Every slot of a motor's stator needs insulation between its coil and the steel. The stack is 120 mm long, made of 0.5 mm sheets with sharp edges.

Measured from the motor's axis, a slot runs between two round ends: radius 1.7 mm centred at 33 mm, and radius 2.6 mm centred at 43.1 mm, with straight flanks between. A half-round wedge closes the part inside 33 mm, so the insulation ends there. The slot must still take 32 wires of 0.9 mm, wound in by hand and then soaked in resin.

The windings work from a 600 V link. They run near 100 °C at standstill duty and may reach 140 °C at full power. There are 36 slots in a motor, so 216,000 pieces a year; cost matters.

At 216,000 a year I don't want to fold each piece. A strip of laminate, polyester film with aramid paper on both faces, is drawn through a heated die into a channel of the slot's shape and cut to length.

The wall is 0.5 mm, which keeps its shape while the wires go in and is ample for 600 V. Inside it about 40 mm² remain. The wires measure about 0.96 mm over their enamel and take 32 × 0.96² = 29.5 mm² if they lie in square rows, so there is room for winding by hand.

The channel is open at 33 mm, where the wedge takes over. It is 124 mm long and stands 2 mm out of the stack at each end, where the wires bend over the sheets' edges.

Heat rules out plain PET. It would cost less and suits the standstill duty, but 140 °C is above what it normally bears for long: it is a class B insulation, for 130 °C, and would miss full-power duty by 10 K. The laminate is class F, good for 155 °C, which leaves 15 K. Full-power duty still needs an ageing test.

The model, in FreeCAD:

```python
"""Slot liner, of class F laminate: aramid paper and polyester film."""

from math import asin, cos, sin
import FreeCAD as App
import Part
from FreeCAD import Vector

STACK_L = 120
SLOT_TOP, SLOT_FOOT = (33, 1.7), (43.1, 2.6)  # centre and radius of each round end
LINER_T, LINER_CUFF = 0.5, 2


def tangent_points(near, far):
    """Where the flank of a pear-shaped slot meets its two round ends."""
    lean = asin((far[1] - near[1]) / (far[0] - near[0]))
    return [(x - r * sin(lean), r * cos(lean)) for x, r in (near, far)]


def pear(near, far):
    """A slot along X between two round ends, each (centre, radius)."""
    (x0, y0), (x1, y1) = tangent_points(near, far)
    a, b = Vector(x0, -y0, 0), Vector(x1, -y1, 0)
    c, d = Vector(x1, y1, 0), Vector(x0, y0, 0)
    edges = [
        Part.LineSegment(a, b).toShape(),
        Part.Arc(b, Vector(far[0] + far[1], 0, 0), c).toShape(),
        Part.LineSegment(c, d).toShape(),
        Part.Arc(d, Vector(near[0] - near[1], 0, 0), a).toShape(),
    ]
    return Part.Face(Part.Wire(edges))


def lined(end):
    return end[0], end[1] - LINER_T


length = STACK_L + 2 * LINER_CUFF
liner = pear(SLOT_TOP, SLOT_FOOT).extrude(Vector(0, 0, length))
liner = liner.cut(pear(lined(SLOT_TOP), lined(SLOT_FOOT)).extrude(Vector(0, 0, length)))
liner = liner.cut(Part.makeBox(5, 10, length + 2, Vector(SLOT_TOP[0] - 5, -5, -1)))

result = liner
Part.show(result)
```
